- The hinge pin of a robot's elbow: it joins the forearm's housing to the fork of the lower arm and clamps the bearings.
- Measured from the middle plane, the same on both sides: housing with a 60 mm bore from 67 out to 130 mm, hollow and wider inside that; spacer and shims from 130 to 158; tapered roller bearing, bore 60, from 158 to 181.
- One side is closed by a locknut M55 × 2, 13 mm wide, which bears on the bearing.
- Fitted from one side through the fork's 95 mm bearing bore.
- Covers lie 205 mm out on both sides.
- Load: 51 kN from the drive link plus 3 kN of weight, 54 kN in all, shared equally by the two bearings. It swings slowly to and fro.
- Greased and sealed in.
- 600 a year.

The pin must carry 27 kN at each bearing and hold the stack of bearings, spacers and housing together. It is turned from 42CrMo4.

The pin slides in the housing, so bending keeps rising inside the bore until the housing has taken the load. With that load at the middle of the bore, 98.5 mm out, the bearing's middle lies 71 mm further out, so the stress is 27,000 × 71 / (π × 60³ / 32) = 90 MPa, low for this steel.

A 74 mm head, 10 mm thick, bears on one bearing and still passes through the 95 mm bore. The shank is 59.97 mm, so it slides through both bearings and the housing. It stops 1 mm short of the second bearing's outer face. Without that step the nut would seat on the shank and leave the bearings loose.

Two holes in the head's face, 8 mm across, 8 mm deep and 50 mm apart, take a pin spanner that holds the pin while the nut is tightened. A plain round head would leave nothing to hold, as its face lies 14 mm deep in the fork. That depth also calls for a spanner of the socket kind, narrower than the 95 mm bore: a flat one would rest on the fork with its pins short of the holes.

The M55 end runs from 180 to 200 mm, which keeps it inside the cover. A 4 mm relief at its root gives the threading tool room to run out.

The part in build123d (millimetres):

```python
"""Elbow pin."""

import math
from collections import namedtuple
from build123d import *

Round = namedtuple("Round", "outside inside", defaults=((),))  # steps (diameter, from, to) of a turned piece
UP = Plane.XY
LEAD_IN = 0.5
PLAY = 0.06
ELBOW_BEARING = (60, 95, 23)
ELBOW_BEARING_Z = 158
ELBOW_NUT_Z = ELBOW_BEARING_Z + ELBOW_BEARING[2]
ELBOW_PIN = Round(((74, -ELBOW_NUT_Z - 10, -ELBOW_NUT_Z), (60 - PLAY / 2, -ELBOW_NUT_Z, ELBOW_NUT_Z - 1), (55, ELBOW_NUT_Z - 1, ELBOW_NUT_Z + 19)))
ELBOW_THREAD, ELBOW_RELIEF = (55, 2), (52, 4)
SPANNER_HOLES, DRILL_POINT = (8, 8, 50), 118  # in the head, for a pin spanner: diameter, depth, distance apart


def rounded(corners):
    """A face from corners (x, y) or (x, y, radius)."""
    ends = []
    for before, here, after in zip(corners[-1:] + corners[:-1], corners, corners[1:] + corners[:1]):
        p, r = Vector(*here[:2]), here[2] if len(here) > 2 else 0
        a, b = (Vector(*before[:2]) - p).normalized(), (Vector(*after[:2]) - p).normalized()
        half = math.radians(a.get_angle(b)) / 2
        ends.append((p + a * (r / math.tan(half)), p + (a + b).normalized() * (r / math.sin(half) - r), p + b * (r / math.tan(half))) if r else (p, p, p))
    edges = []
    for arc, following in zip(ends, ends[1:] + ends[:1]):
        edges += [Edge.make_three_point_arc(*arc)] if arc[0] != arc[2] else []
        edges.append(Edge.make_line(arc[2], following[0]))
    face = Face(Wire(edges))
    return face if face.normal_at().Z > 0 else rounded(corners[::-1])


def spun(corners, plane=UP):
    """Corners (radius, z) revolved about the plane's z."""
    return plane.location * Solid.revolve(Plane.XZ * rounded(corners), 360, Axis.Z)


def oblong(x0, x1, y0, y1, r):
    return ((x0, y0, r), (x1, y0, r), (x1, y1, r), (x0, y1, r))


def contour(steps, way=1, ends=(True, True)):
    """Points (radius, z) along turned steps, with a lead-in on every corner that stands out; way is -1 in a bore."""
    points = []
    for k, (d, z0, z1) in enumerate(steps):
        r, lead = d / 2, LEAD_IN
        first = ends[0] if k == 0 else way * (d - steps[k - 1][0]) > 2 * lead
        last = ends[1] if k == len(steps) - 1 else way * (d - steps[k + 1][0]) > 2 * lead
        points += [(r - way * lead, z0), (r, z0 + lead)] if first else [(r, z0)]
        points += [(r, z1 - lead), (r - way * lead, z1)] if last else [(r, z1)]
    return points


def turned(shape):
    z0, z1 = shape.outside[0][1], shape.outside[-1][2]
    inner = [(0, z0), (0, z1)]
    if shape.inside:
        blind = shape.inside[0][1] > z0
        inner = [(0, z0), (0, shape.inside[0][1])] * blind + contour(shape.inside, -1, (not blind, True))
    return spun(contour(shape.outside) + inner[::-1])


def take(*solids):
    add(list(solids), mode=Mode.SUBTRACT)


z, head_face = ELBOW_PIN.outside[-1][1], ELBOW_PIN.outside[0][1]
d, depth, apart = SPANNER_HOLES
spanner_hole = spun(((0, 0), (d / 2, 0), (d / 2, depth), (0, depth + d / 2 / math.tan(math.radians(DRILL_POINT / 2)))))
with BuildPart() as pin:
    add(turned(ELBOW_PIN))
    take(spun(oblong(ELBOW_RELIEF[0] / 2, ELBOW_THREAD[0] / 2 + 1, z, z + ELBOW_RELIEF[1], 0)))
    take(*[Pos(x, 0, head_face) * spanner_hole for x in (-apart / 2, apart / 2)])

result = pin.part
```
